A 210 kg unmanned helicopter stands on two skids on grass, sand or gravel, and slides a little as it lands. Along each skid, from the mast's position, two aluminium leg feet are welded on top from -447 to -279 mm and from 439 to 607 mm, each 15 mm thick; two aluminium lugs, 30 long and 25 wide, are welded on at -55 and 305. When the aircraft is raised on handling wheels, the rear lug lifts with about 260 N and the front one with 540 N, while the skid's rear end stays on the ground and drags; a level landing at 2 g puts up to 1.13 kN on a foot. 40 skids are needed a year.

Soft ground asks for area and sliding asks for raised ends. A flat strip of plate gives both: laser cut, then bent up at each end. It is 6061, so the aluminium feet and lugs can be welded straight to it.

The strip is 110 mm wide with 1,185 mm of it flat. Two skids then stand on 0.26 m², and 2,060 N of weight presses with only 8 kPa.

The thickness comes from the lugs, which lift the strip between the feet. Even if the feet held no moment, the bending there would stay below 110 N m; on 110 x 8² / 6 = 1,173 mm³ that is 94 MPa. This leaves room for the strength that 6061 loses beside a weld.

Both ends turn up by 26 degrees on a 68 mm radius and rise by 27 mm. The radius gives the rear end a smooth heel to drag on. The corners of the tips are rounded to 44 mm, so that they don't dig in or catch a leg.

The part in OpenSCAD (millimetres):

```openscad
// Skid.

$fn = 192;
eps = 0.01;

SKID_Z = 10;
SKID_W = 110;
SKID_T = 8;
SKID_X = [-540, 645];
TIP_R = 68;
TIP_TURN = 26;
TIP_L = 46;
TIP_CORNER = 44;
BEND_STEPS = 24;

tip = [SKID_X[0] - TIP_R * sin(TIP_TURN) - TIP_L * cos(TIP_TURN),
       SKID_Z + SKID_T / 2 + TIP_R * (1 - cos(TIP_TURN)) + TIP_L * sin(TIP_TURN)];

// A point on a bend about x, off the middle line, at an angle from straight down.
function bend(x, a, off) =
    [x + (TIP_R - off) * sin(a), SKID_Z + SKID_T / 2 + TIP_R - (TIP_R - off) * cos(a)];

// One face of the sheet from the left tip to the right one.
function edge(off) = concat(
    [bend(SKID_X[0], -TIP_TURN, off) + TIP_L * [-cos(TIP_TURN), sin(TIP_TURN)]],
    [for (i = [0:BEND_STEPS]) bend(SKID_X[0], -TIP_TURN * (1 - i / BEND_STEPS), off)],
    [for (i = [0:BEND_STEPS]) bend(SKID_X[1], TIP_TURN * i / BEND_STEPS, off)],
    [bend(SKID_X[1], TIP_TURN, off) + TIP_L * [cos(TIP_TURN), sin(TIP_TURN)]]
);

function reversed(p) = [for (i = [len(p) - 1:-1:0]) p[i]];

// The section of a bent sheet, about its middle line.
module strip() {
    polygon(concat(edge(-SKID_T / 2), reversed(edge(SKID_T / 2))));
}

// What the rounding takes off the two corners of the left tip.
module tip_corners() {
    translate([tip[0], 0, tip[1]])
        rotate([0, TIP_TURN, 0])
            linear_extrude(SKID_T + 2, center = true)
                for (side = [0, 1])
                    mirror([0, side])
                        translate([TIP_CORNER, SKID_W / 2 - TIP_CORNER])
                            difference() {
                                translate([-TIP_CORNER - eps, 0])
                                    square(TIP_CORNER + eps);
                                circle(TIP_CORNER);
                                // keeps the cutter to the corner itself
                                translate([-TIP_CORNER - 1, -1])
                                    square([TIP_CORNER + 2, 1]);
                            }
}

module skid() {
    difference() {
        rotate([90, 0, 0])
            linear_extrude(SKID_W, center = true)
                strip();
        tip_corners();
        translate([SKID_X[0] + SKID_X[1], 0, 0])
            mirror([1, 0, 0])
                tip_corners();
    }
}

skid();
```
